Panelboards leave the factory with some breaker spaces empty. Each empty space needs a blank that keeps fingers out of the live interior while the door is open.

- The front plate is 1.5 mm steel, with one window 35.2 mm wide running past all 21 spaces of a column. No bars divide it.
- Spaces are 19.05 mm apart along the window. Neighbours, either breakers or more blanks, are 18.8 mm wide.
- The blank goes on from the front without tools or loose fasteners, and must not pull off from the front.
- It must not slide along the window.
- The closed door is 29.5 mm in front of the plate; nothing lies within 50 mm behind it.
- Any plastic must be flame retardant.
- Four go in every cabinet: 48,000 a year.

Only the window's two long edges are there to hold on to, so the blank snaps behind them with a leg at each end. It is moulded in flame-retardant polycarbonate, which is tough enough for the legs to bend.

Each leg is 1.1 mm thick and 10 mm wide, with a barb that hooks 0.4 mm past the window's edge. The barb's square face resists a pull from the front. The roof stands 5 mm above the plate to give the legs length. From roof to barb they bend over 6.75 mm, so entry strains them 1.5 × 1.1 × 0.4 / 6.75² = 1.4%. With the roof down on the plate only 1.75 mm would bend, and the same sum gives 22%, far past yield.

Two side walls, 39 mm long, rest on the plate 1.9 mm beyond each edge of the window. Skirts below them hang 2.5 mm into the window and meet its end or the next piece, which stops sliding. At 18.8 mm wide, the blank leaves 0.25 mm to its neighbour.

CAD program (FreeCAD, mm):

```python
"""Filler. Stands on the dead front by its sides, whose skirts keep it from sliding down the window; its two ends snap behind this."""

import math
import FreeCAD as App
import Part
from FreeCAD import Vector

SIDES = (-1, 1)
DRAFT = 0.5
WALL = 2.5
ROOT = 0.6
MOULD_PLAY = 0.25
SHEET = 1.5
WINDOW_PLAY = 0.6
FILLER_WALL, FILLER_ROOM, FILLER_LAP, FILLER_LEG, FILLER_LEG_HALF, FILLER_REACH, FILLER_BARB = 1.5, 5, 2, 1.1, 5, 5, 0.5
CASE_HALF = 9.4
NOSE_HALF = 17


def outline(points):
    return Part.Face(Part.makePolygon(points + points[:1]))


def patch(x0, x1, y0, y1, z=0):
    return Part.makePolygon([Vector(x0, y0, z), Vector(x1, y0, z), Vector(x1, y1, z), Vector(x0, y1, z), Vector(x0, y0, z)])


def drafted(x0, x1, y0, y1, height, angle=DRAFT):
    """A moulded wall, boss or pocket: it narrows away from its sketch, downward if height is negative."""
    x0, x1 = sorted((x0, x1))
    y0, y1 = sorted((y0, y1))
    inset = abs(height) * math.tan(math.radians(angle))
    far = patch(x0 + inset, x1 - inset, y0 + inset, y1 - inset, height)
    return Part.makeLoft([patch(x0, x1, y0, y1), far], True, True)


def mirrored(path):
    return path + [(-x, y) for x, y in reversed(path)]


def edges_along_y(shape, z):
    """The edges at height z that run across the middle, from one side to the other."""
    return [e for e in shape.Edges if abs(e.CenterOfMass.z - z) < 1e-4 and abs(e.CenterOfMass.y) < 1e-4]


WINDOW_HALF = NOSE_HALF + WINDOW_PLAY
FILLER_END, FILLER_CATCH, FILLER_LEAN = WINDOW_HALF - 0.1, -SHEET - MOULD_PLAY, 0.1
FILLER_LEG_EDGE = [(FILLER_LEG_HALF, FILLER_ROOM), (FILLER_LEG_HALF - FILLER_LEAN, -FILLER_REACH)]

end, top, lean, inside = FILLER_END, FILLER_ROOM + FILLER_WALL, FILLER_LEAN, CASE_HALF - FILLER_WALL
leg = [(end - lean, top), (end, FILLER_CATCH), (end + FILLER_BARB, FILLER_CATCH), (end + FILLER_BARB, FILLER_CATCH - 0.5), (end - lean, -FILLER_REACH),
       (end - FILLER_LEG, -FILLER_REACH), (end - FILLER_LEG - lean, FILLER_ROOM)]
slit = [*FILLER_LEG_EDGE, (CASE_HALF, -FILLER_REACH), (CASE_HALF, FILLER_ROOM)]

part = outline([Vector(x, -inside, z) for x, z in mirrored(leg)]).extrude(Vector(0, 2 * inside, 0))
part = part.makeFillet(ROOT, edges_along_y(part, FILLER_ROOM))
for side in SIDES:
    part = part.cut(outline([Vector(-2 * end, side * y, z) for y, z in slit]).extrude(Vector(4 * end, 0, 0)))

sides = drafted(-end - FILLER_LAP, end + FILLER_LAP, -CASE_HALF, CASE_HALF, top)
sides = sides.makeFillet(FILLER_WALL, edges_along_y(sides, top))
sides = sides.cut(drafted(-2 * end, 2 * end, -inside, inside, top))
part = part.fuse(sides).removeSplitter()

for side in SIDES:
    part = part.fuse(drafted(FILLER_LAP - end, end - FILLER_LAP, side * inside, side * CASE_HALF, -WALL))

result = part.removeSplitter()
Part.show(result)
```
